- A small bracket inside a machine column, used in three places. Two hold a cable clamp each; the third is the catch for the rear cover's latch.
- All are measured from the wall's inner face, to which the lug is fixed. It stands straight out from the wall.
- Clamp: a bar 54 x 14 mm, centred 31 mm from the wall, with two M4 screws 44 mm apart that reach 4 mm into the lug.
- Latch: a cam, 16 mm wide, whose tip comes to 56 mm from the wall. Its last 5 mm is a ramp; the rest presses flat on the lug.
- Load: a 200 N pull on the locked cover. The cables weigh little.
- The wall offers a strip 32 mm wide beside an opening.
- 450 a year.

One shape serves all three places, so the saw and the jig are set once. It is a piece of S235 flat bar, 66 x 30 x 6 mm, welded to the wall by its end.

The latch sets the length. The clamp needs 58 mm, but the cam's tip comes only to 56 mm from the wall, and 66 mm gives it 5 mm of flat to bear on behind its ramp. There a 200 N pull acts about 64 mm out: 200 x 64 / (30 x 6² / 6) = 71 MPa.

The 6 mm thickness also gives the M4 screws their full 4 mm of thread. The two holes stand 2 mm off the lug's middle, to put the clamp in its place. On the catch they stay empty.

The part in build123d (millimetres):

```python
"""Column lug. The origin is the middle of its underside; the end at x = 33 is welded to the wall."""

from functools import cache
from build123d import *

def grid(xs, ys):
    return [(x, y) for x in xs for y in ys]


def both(size):
    return (-size, size)


COL_X = 224
WALL_T = 8
COLUMN_LUG = (66, 30, 6)
LUG_X = COL_X - WALL_T - COLUMN_LUG[0] / 2
LOOP_CLAMP_X = 185
LOOP_CLAMP_SCREWS = grid(both(22), [0])
STANDING, HANGING = (Align.CENTER, Align.CENTER, Align.MIN), (Align.CENTER, Align.CENTER, Align.MAX)
CUT = Mode.SUBTRACT


def up(x=0, y=0, z=0, turn=0):
    return Location((x, y, z), (0, 0, turn))


def holes(face, spots, across, deep):
    with Locations(*[face * Pos(*spot) for spot in spots]):
        Cylinder(across / 2, deep, align=HANGING, mode=CUT)


@cache
def make_column_lug():  # two carry the clamps of the cable loops, and one is the latch's catch
    wide, high, thick = COLUMN_LUG
    with BuildPart() as lug:
        Box(wide, high, thick, align=STANDING)
        holes(up(LOOP_CLAMP_X - LUG_X, 0, thick), LOOP_CLAMP_SCREWS, 4, thick)
    return lug.part


result = make_column_lug()
```
